This part joins a trailer jack's wheel to the upright 32 mm foot of its swivel, and carries 8 kN outdoors. From the swivel's axis at the top face, the axle lies 55 mm behind and 101.5 mm below; the wheel is 150 mm across and 90 wide, and an M12 bolt must clamp a 98 mm sleeve between the two sides. On the brake side, two 5 mm push pins slide through at 12 mm from the axle, on a line that falls 24° toward the swivel, and a 9 mm wide, 3 mm thick tab passes through 44 to 47 mm from the axle, leaning 25° from upright toward the swivel, with a bend behind it that starts at 39.5 mm. A 50.8 mm thrust washer must lie flat on the top face, centred on the swivel's axis. A 4 mm stiffening plate goes in 15 mm under the top; 10,000 a year.

Three welded plates would put seams at the corners, where the legs bend. I draw the fork in one piece from 5 mm S355 sheet and trim it to outline. It is 108 mm wide outside and 98 inside, which leaves 4 mm beside the tread.

The wall on the axle's side slopes outward by 30°, along the trail, and the legs follow it down to eyes of 17.5 mm radius. Lips 22 mm long at front and back join the legs, so the top is a shallow box that the stiffening plate can close. Outside radii of 12 and 15 mm let the sheet flow.

The holes are made after drawing. One leg has a 12.6 mm hole and the brake leg is tapped M12, so the bolt pulls both legs onto the sleeve by itself and the brake can be fitted afterwards. The push pins get 5.3 mm holes, and the tab a window 9.6 mm wide, with 0.6 mm of play.

The part in FreeCAD (millimetres):

```python
"""Fork. The axle lies toward -y, the side that the names call front; the brake leg is at -x."""

from math import cos, radians, sin, tan
import FreeCAD as App
import Part
from FreeCAD import Vector

AXLE_Z = 75
FORK_Z = 176.5
TRAIL = 55
FOOT_D = 32
FORK_W, FORK_T, FORK_FRONT, FORK_RAKE, FORK_EDGE, FORK_CORNER, FORK_EYE = 108, 5, 32.5, 30, 12, 15, 17.5
FORK_BACK = 38
FORK_LIP = 22
BRACE_GAP = 0.2
FORK_DROP = FORK_Z - AXLE_Z
AXLE_D = 12
AXLE_HOLE = 12.6
CAM_T = 3
CAM_BEND = 4.5
TAIL_L = 47
TAIL_W = 9
TAIL_ANGLE = 25
PUSH_R = 12
PUSH_HOLE = 5.3
SLOT_PLAY = 0.6
PEDAL_TILT = 24
PEDAL_ROCK = 48
PUSH_TURN = PEDAL_ROCK - PEDAL_TILT

X = Vector(1, 0, 0)
axle = Vector(0, -TRAIL, -FORK_DROP)


def fork_form(inset, depth=130):
    """The drawn shell from which the fork is trimmed: its outside (inset 0) or inside (inset FORK_T)."""
    rake = tan(radians(FORK_RAKE))
    front = FORK_FRONT - inset / cos(radians(FORK_RAKE))
    half = FORK_W / 2 - inset
    profile = Part.makePolygon([
        Vector(-half, -front - inset * rake, -inset),
        Vector(-half, -front - depth * rake, -depth),
        Vector(-half, FORK_BACK - inset, -depth),
        Vector(-half, FORK_BACK - inset, -inset),
        Vector(-half, -front - inset * rake, -inset),
    ])
    form = Part.Face(profile).extrude(X * (2 * half))
    corners = [e for e in form.Edges if e.BoundBox.ZLength > 1]
    form = form.makeFillet(FORK_CORNER - inset, corners)
    top = [e for e in form.Edges if e.BoundBox.ZMin > -inset - 1]
    return form.makeFillet(FORK_EDGE - inset, top)


def fork_outline():
    """The fork from the side."""
    rake = radians(FORK_RAKE)
    down, back = Vector(0, -sin(rake), -cos(rake)), Vector(0, cos(rake), -sin(rake))
    lip = Vector(0, -FORK_FRONT, 0) + down * FORK_LIP
    notch = lip + back * ((axle - lip).dot(back) - FORK_EYE)
    heel = Vector(0, FORK_BACK - FORK_CORNER, -FORK_LIP)
    eye = [
        axle + Vector(0, cos(radians(a)), sin(radians(a))) * FORK_EYE
        for a in (180 - FORK_RAKE, 265 - FORK_RAKE, 350 - FORK_RAKE)
    ]
    sides = Part.makePolygon([
        eye[0],
        notch,
        lip - back * 10,
        Vector(0, -FORK_FRONT, 10),
        Vector(0, FORK_BACK + 10, 10),
        Vector(0, FORK_BACK + 10, -FORK_LIP),
        heel,
        eye[2],
    ])
    arc = Part.Arc(eye[2], eye[1], eye[0]).toShape()
    face = Part.Face(Part.Wire(sides.Edges + [arc]))
    outline = face.translated(X * -FORK_W).extrude(X * (2 * FORK_W))
    corners = [
        e for e in outline.Edges
        if min((e.CenterOfMass - p).Length for p in (notch, heel)) < 0.001
    ]
    return outline.makeFillet(FORK_CORNER, corners)


def tab_window():  # for the brake's tab
    length = CAM_T + CAM_BEND + 3 * SLOT_PLAY
    width = TAIL_W + SLOT_PLAY
    middle = TAIL_L - (CAM_T + CAM_BEND) / 2
    window = Part.makeBox(FORK_W, length, width, Vector(-FORK_W, middle - length / 2, -width / 2))
    window = window.makeFillet(1, [e for e in window.Edges if e.BoundBox.XLength > 1])
    return window.rotated(Vector(0, 0, 0), X, 90 - TAIL_ANGLE).translated(axle)


fork = fork_form(0).cut(fork_form(FORK_T)).common(fork_outline())
fork = fork.cut(
    Part.makeCylinder(FOOT_D / 2 + BRACE_GAP, 2 * FORK_T, Vector(0, 0, -FORK_T))
)  # for the swivel's foot
fork = fork.cut(Part.makeCylinder(AXLE_HOLE / 2, FORK_W, axle, X))

# the brake leg is tapped M12, so that the bolt clamps both legs to the sleeve
fork = fork.cut(tab_window())
fork = fork.cut(Part.makeCylinder(AXLE_D / 2, FORK_W, axle, -X))
for angle in (-PUSH_TURN, 180 - PUSH_TURN):
    push = axle + Vector(0, cos(radians(angle)), sin(radians(angle))) * PUSH_R
    fork = fork.cut(Part.makeCylinder(PUSH_HOLE / 2, FORK_W, push, -X))

result = fork.removeSplitter()
Part.show(result)
```
